Design the floor of a spraying drone's body, which also carries two battery packs. Datum: its centre, front −y; mm.

1. Four arm posts stand on the diagonals: M4 screws at radii 152 and 170, 12 to either side, and 3 mm pins at radius 161, 15 to either side. Each post pulls outward with up to 1,030 N, in plane.
2. M4 frame posts at (±55, ±151), (±139, ±35) and (±105, ±35). Panels stand along (±77, ±157), (±116, ±145), (±145, ±116). The landing legs' two sockets are screwed up from below into the eight posts at y = ±35; a bar 31 wide on each props the floor under the pack, out to x = ±223.
3. Each 4.2 kg pack, 224 long and 147 to 269 from the centre, slides on sideways on two necks at y = ±45, 8 wide with 3 mm noses, over heads 16 wide. Home puts the noses at 157. Hand aim: within 8 mm.
4. Boards on M3 spacers: (±74, ±49), (±23, −26), (±60, −63) and (±60, −113).
5. M12 fittings at (0, −132), (±25, −132), (±55, −132) and (±88, −138).
6. Water inside must run out.
7. 100 a year, outdoors; weight matters.

The arms load the plate mainly in its own plane, so a flat 2 mm sheet does the work. The packs' weight would bend it, but the leg sockets prop it out to 223, past the packs' middle at 208. I cut it by laser from 7075-T6 and anodise it. If the two pins alone took an arm's 1,030 N, they would press on their holes with 1,030 / (2 × 3 × 2) = 86 MPa, far below yield.

Wings 224 long reach 256 to each side under the packs. Each has two open slots, 8.6 wide, so the 16 mm heads overlap the edges by 3.7 on both sides. The slots' closed ends stop the pack at home. Their mouths flare to 20 over the last 12 mm, which catches a narrow-nosed neck 8 mm off line. Windows between and beside the slots take out metal that carries little.

Two 3 mm holes near the rear edge drain the floor. All other holes are plain clearance or pin holes, so the whole plate comes off the laser in one cut.

The model, in build123d:

```python
"""Bottom plate. Each wing has two open slots for a pack's runner; their flared mouths catch it 8 to either side, and their ends stop it."""

from build123d import *

SIDES = (1, -1)
CLEAR = {2.5: 2.9, 3: 3.4, 4: 4.5, 5: 5.5, 6: 6.6, 12: 12.3}
BOND = 0.1
SLIP = 0.3
DOWEL_D = 3
PLATE_T = 2
POST_W = 10
BODY_X, BODY_Y, FACET_X, CORNER = 145, 157, 77, 116
PANEL_T = 1
END_POST_X, SIDE_POST_Y, INNER_POST_X = 55, 35, 105
SIDE_POST_X, END_POST_Y = BODY_X - PANEL_T - POST_W / 2, BODY_Y - PANEL_T - POST_W / 2
END_POSTS = [(i * END_POST_X, j * END_POST_Y) for j in SIDES for i in SIDES]
LEG_POSTS = [(i * x, j * SIDE_POST_Y) for i in SIDES for x in (SIDE_POST_X, INNER_POST_X) for j in SIDES]
WING_X, WING_R, WING_WINDOWS = 256, 16, [((88, 43), (203, 80)), ((20, 56), (237, 0))]  # size and place
DRAIN_D, DRAIN_AT = 3, (30, 135)
GLAND_X, PLUG_X, FITTING_Y, LAMP_AT = 25, 55, -132, (88, -138)
GLANDS = [(i * GLAND_X, FITTING_Y) for i in SIDES]
PUMP_PLUG = (0, FITTING_Y)
PLUGS = [(i * PLUG_X, FITTING_Y) for i in SIDES]
LAMPS = [(i * LAMP_AT[0], LAMP_AT[1]) for i in SIDES]
FITTINGS = [*GLANDS, PUMP_PLUG, *PLUGS, *LAMPS]
POWER_HOLES = (148, 98)
FUSE_PROP = (23, -26)
SPRAY_HOLES = (120, 50)
SPRAY_BOARD_Y = -88
PACK_X = 147
PACK_L = 224
RUNNER_X = (10, 98)
RUNNER_Y = 45
RUNNER_NECK = 8
SLOT_MOUTH = (20, 12)
ARM_Z = 555
FOLD_R = 257
ARMS = {"front right": -45, "rear right": 45, "rear left": 135, "front left": 225}
ROOT_SCREWS = [(x, j * 12) for x in (-105, -87) for j in SIDES]
ROOT_DOWELS = [(-96, j * 15) for j in SIDES]


def corners(width, length, x=0, y=0):
    return [(x + i * width / 2, y + j * length / 2) for i in SIDES for j in SIDES]


def plan(grow=0.0, radius=0.0):
    """The body's outline seen from above, grown by so much."""
    quarter = [(FACET_X, BODY_Y), (CORNER, BODY_X), (BODY_X, CORNER)]
    half = quarter + [(x, -y) for x, y in reversed(quarter)]
    with BuildSketch() as outline:
        Polygon(*reversed(half + [(-x, -y) for x, y in half]), align=None)
        if grow:
            offset(amount=grow, kind=Kind.INTERSECTION)
        if radius:
            fillet(outline.vertices(), radius)
    return outline.sketch


FOLDS = [Rot(0, 0, angle) * Pos(FOLD_R, 0, ARM_Z) for angle in ARMS.values()]
ROOT_POINTS, DOWEL_POINTS = ([tuple((fold * Pos(x, y)).position)[:2] for fold in FOLDS for x, y in places] for places in (ROOT_SCREWS, ROOT_DOWELS))
HALVES = [Rot(0, 0, 0), Rot(0, 0, 180)]
POWER_SCREWS = corners(*POWER_HOLES) + [(side * FUSE_PROP[0], FUSE_PROP[1]) for side in SIDES]
SPACERS = POWER_SCREWS + corners(*SPRAY_HOLES, 0, SPRAY_BOARD_Y)

slot = [(PACK_X + RUNNER_X[0] - BOND, RUNNER_NECK / 2 + SLIP), (WING_X - SLOT_MOUTH[1], RUNNER_NECK / 2 + SLIP), (WING_X, SLOT_MOUTH[0] / 2)]
with BuildPart() as plate:
    with BuildSketch():
        add(plan())
        RectangleRounded(2 * WING_X, PACK_L, WING_R)
        for size, (x, y) in WING_WINDOWS:
            with Locations(*set(corners(2 * x, 2 * y))):
                RectangleRounded(*size, 8, mode=Mode.SUBTRACT)
        with Locations(*[half * Pos(0, side * RUNNER_Y) for half in HALVES for side in SIDES]):
            Polygon(*[(x, -y) for x, y in slot], *reversed(slot), align=None, mode=Mode.SUBTRACT)
    extrude(amount=PLATE_T)
    for points, d in ((ROOT_POINTS + END_POSTS + LEG_POSTS, CLEAR[4]), (SPACERS, CLEAR[3]), (FITTINGS, CLEAR[12]), (DOWEL_POINTS, DOWEL_D),
                      ([(side * DRAIN_AT[0], DRAIN_AT[1]) for side in SIDES], DRAIN_D)):
        with Locations(*points):
            Hole(d / 2)

result = plate.part
```
